- Job: cover the front end of a walking robot's central pelvis beam, so that hands and tools don't meet its corners.
- The beam is 54 mm wide and 98 mm high. Datum: its front lower edge, on the centreline.
- Each side of the beam has two M4 threads, 9 mm behind the front face, at 5 and 92 mm height.
- A deck lies on top of the beam, its underside at 98 mm.
- The cover may stand up to 20 mm ahead of the beam, level with the waist above.
- It bears only light knocks; no load of the robot passes through it.
- Indoors, dry. Ten a year, and the robot is overweight, so grams count.

A cover with only light knocks to bear can be thin. It is one strip of 2 mm 5052, laser-cut and folded twice into a channel, which ten a year can have without any tool of its own.

The inside is 54 mm wide, so the sides lie flat on the beam and four M4 screws through 4.5 mm holes hold it. The front stands 16 mm ahead of the beam, which keeps a knock off the beam's edge. The channel is 99 mm high: it begins 2 mm below the beam and stops 1 mm under the deck, so it never has to be forced in.

Four windows of 15 × 39 mm take about 40 % out of the front face. The bar between them is still 6 mm wide, three times the gauge. Each side is left whole, and its rear edge slopes forward toward the bottom. Two windows a side, begun 4 mm ahead of the beam's front face, would save about 11 g in all, but 60 mm of each of its 98 mm upright edges would lie bare, only 2 mm deep, where a fingertip or a tool meets it.

The part in CadQuery (millimetres):

```python
"""Pelvis nose. x leads back and z up; the datum, the beam's front lower edge, lies at x = -38, z = -8."""

import cadquery as cq

CLEAR = {3: 3.4, 4: 4.5, 5: 5.5, 6: 6.6, 8: 9.0}
SKIN = 2
LOWER_DECK = 90
KEEL_LOW = -8
KEEL_HALF = 27
NOSE_X = -54
NOSE_SCREWS = [(-29, LOWER_DECK - 6), (-29, KEEL_LOW + 5)]


def channel(x, half, r):
    """A block from x back to x = -10, whose front upright edges have the radius r."""
    return (
        cq.Workplane("XY", origin=(x, 0, low))
        .box(-10 - x, 2 * half, high - low, centered=(False, True, False))
        .edges("|Z and <X")
        .fillet(r)
    )


y, low, high = KEEL_HALF + SKIN, KEEL_LOW - 2, LOWER_DECK - 1

# the sheet is bent at an inside radius equal to its thickness
nose = channel(NOSE_X, y, 2 * SKIN).cut(channel(NOSE_X + SKIN, y - SKIN, SKIN))

sides = (
    cq.Workplane("XZ", origin=(0, y, 0))
    .polyline([(-10, high), (-22, low), (-10, low)])  # no windows here: the sides cover the beam's upright edges
    .close()
    .pushPoints(NOSE_SCREWS)
    .circle(CLEAR[4] / 2)
    .extrude(2 * y)
)

windows = (
    cq.Workplane("YZ", origin=(NOSE_X, 0, (low + high) / 2))
    .rarray(21, 46, 2, 2)
    .rect(15, 39)
    .extrude(SKIN)
    .edges("|X")
    .fillet(2)
)

result = nose.cut(sides).cut(windows)
```
